A welding robot's pedestal is a plate box whose top overhangs each end by 320 mm. This part closes the sloping underside of one overhang.

- Datum: the lower corner of the overhang, on the outer face of the upright end wall.
- The underside rises from there to a point 320 mm out and 214 mm up.
- Front and rear walls, 5 mm thick, stand 590 mm apart inside. Their lower edges follow the same slope, and the part must not hang below them.
- A small upright plate stands on its outer end.
- A carriage and its load, 93 kg in all, can stop with its outer guide blocks 90 mm beyond the end wall.
- Grinding dust must stay out.
- 120 a year.

The opening is a plain slope, so a flat rectangle fills it: 382 x 590 mm, laser-cut from 5 mm S235 and painted with the pedestal. Five millimetres matches the walls it is welded to, so both sides of each seam take the same heat. The upright walls carry the carriage's weight back to the pedestal. This plate ties their lower edges together and closes the box.

The slope is 385 mm long, but the plate starts 3.3 mm up it. Its square-cut upper edge then just touches the end wall, and the lower edge stands 2.8 mm off. That leaves a groove for the weld without bevelling. A longer plate would run into the wall.

The part in FreeCAD (millimetres):

```python
"""Wing belly, drawn flat: x runs up the slope from the datum corner, y = 0 is midway between the walls, and z points into the box from the underside."""

import math
import FreeCAD as App
import Part
from FreeCAD import Vector

BED_L = 2400
BED_W = 600
PEDESTAL_L = 1760
KNEE_Z = 716
WING_Z = 930
WALL = 5
WING_L = (BED_L - PEDESTAL_L) / 2
WING_SLOPE = math.atan2(WING_Z - KNEE_Z, WING_L)
INNER_W = BED_W - 2 * WALL


def across(width):
    return -width / 2, width / 2


def block(xs, ys, zs):
    corner = Vector(min(xs), min(ys), min(zs))
    return Part.makeBox(abs(xs[1] - xs[0]), abs(ys[1] - ys[0]), abs(zs[1] - zs[0]), corner)


belly = block((WALL * math.tan(WING_SLOPE), WING_L / math.cos(WING_SLOPE)), across(INNER_W), (0, WALL))

result = belly
Part.show(result)
```
